A driverless carrier shows its state by a green band of light round each rear corner. Behind the painted steel skin lies an LED strip. This part closes the opening and spreads the light.

- Skin: vertical, outside corner radius 50 mm.
- Opening: 9 mm high. It runs round the corner, on past the curve by 36 mm along the back and by 80 mm along the side.
- LED strip: 8 mm high, its face 0.6 mm below the skin's outer surface. Nothing may press on it.
- The part is fixed to the skin from outside, with no screws in view, and must keep dust out all round.
- People see it from behind and from the side.
- It may stand out by 5 mm at most.

Left and right corners are mirror images. 400 pieces a year, indoors.

Clear plastic would show the strip itself and not spread its light, so the band is opal acrylic. It is laser cut from 2 mm sheet and bent hot over a form to an inside radius of 50 mm, which lets it lie on the skin. A moulding tool isn't needed for one bend.

The band is 14 mm high over a 9 mm opening, which leaves 2.5 mm to bond above and below. Its legs run 40 and 84 mm past the curve, 4 mm beyond the opening at each end. The bond therefore closes all round.

Lying on the skin, the band keeps 0.6 mm clear of the LED strip and stands out by only its own 2 mm.

It is symmetrical about its mid-height. Turned upside down, the left one becomes the right one, so both corners use the same part and the same form.

The part in build123d (millimetres):

```python
"""Corner light. An opal band over the slot; it is bonded on the skirt all round, clear of the LED strip."""

from build123d import *

CORNER = 50
CORNER_LIGHT_H = 14
CORNER_LIGHT_LEG = 84
CORNER_LIGHT_BACK = 40
LENS_T = 2


def level(z):
    return Plane.XY.offset(z)


def outline(plane, corners):
    """A sketch through corners (u, v), or (u, v, radius) where one is rounded."""
    with BuildSketch(plane) as sketch:
        Polygon(*[c[:2] for c in corners], align=None)
        for corner in corners:
            if len(corner) > 2:
                fillet(sketch.vertices().sort_by_distance((*corner[:2], 0))[0], corner[2])
    return sketch.sketch


def prism(plane, corners, depth, mode=Mode.ADD):
    extrude(outline(plane, corners), depth, dir=plane.z_dir, mode=mode)


def strip(path, t, r=None):
    """The section of a bent sheet: path is one face, the metal lies to its left, r is the inside radius."""
    r, points = r or t, [Vector(*p) for p in path]
    ways = [(b - a).normalized() for a, b in zip(points, points[1:])]
    lefts = [Vector(-w.Y, w.X) for w in ways]
    near, far = [path[0]], [tuple(points[0] + lefts[0] * t)[:2]]
    for k in range(1, len(path) - 1):
        outer = ways[k - 1].cross(ways[k]).Z > 0
        mitre = points[k] + (lefts[k - 1] + lefts[k]) * (t / (1 + lefts[k - 1].dot(lefts[k])))
        near.append((*path[k], r + t if outer else r))
        far.append((mitre.X, mitre.Y, r if outer else r + t))
    return [*near, path[-1], tuple(points[-1] + lefts[-1] * t)[:2], *reversed(far)]


def corner_band(inner, t, longer, height):
    """A band round the rear corner, on the radius inner; each end is so much longer than the lens."""
    outer = inner + t
    prism(level(-height / 2), strip([(outer, -CORNER_LIGHT_LEG - longer), (outer, outer), (-CORNER_LIGHT_BACK - longer, outer)], t, inner), height)


with BuildPart() as lens:
    corner_band(CORNER, LENS_T, 0, CORNER_LIGHT_H)

result = lens.part
```
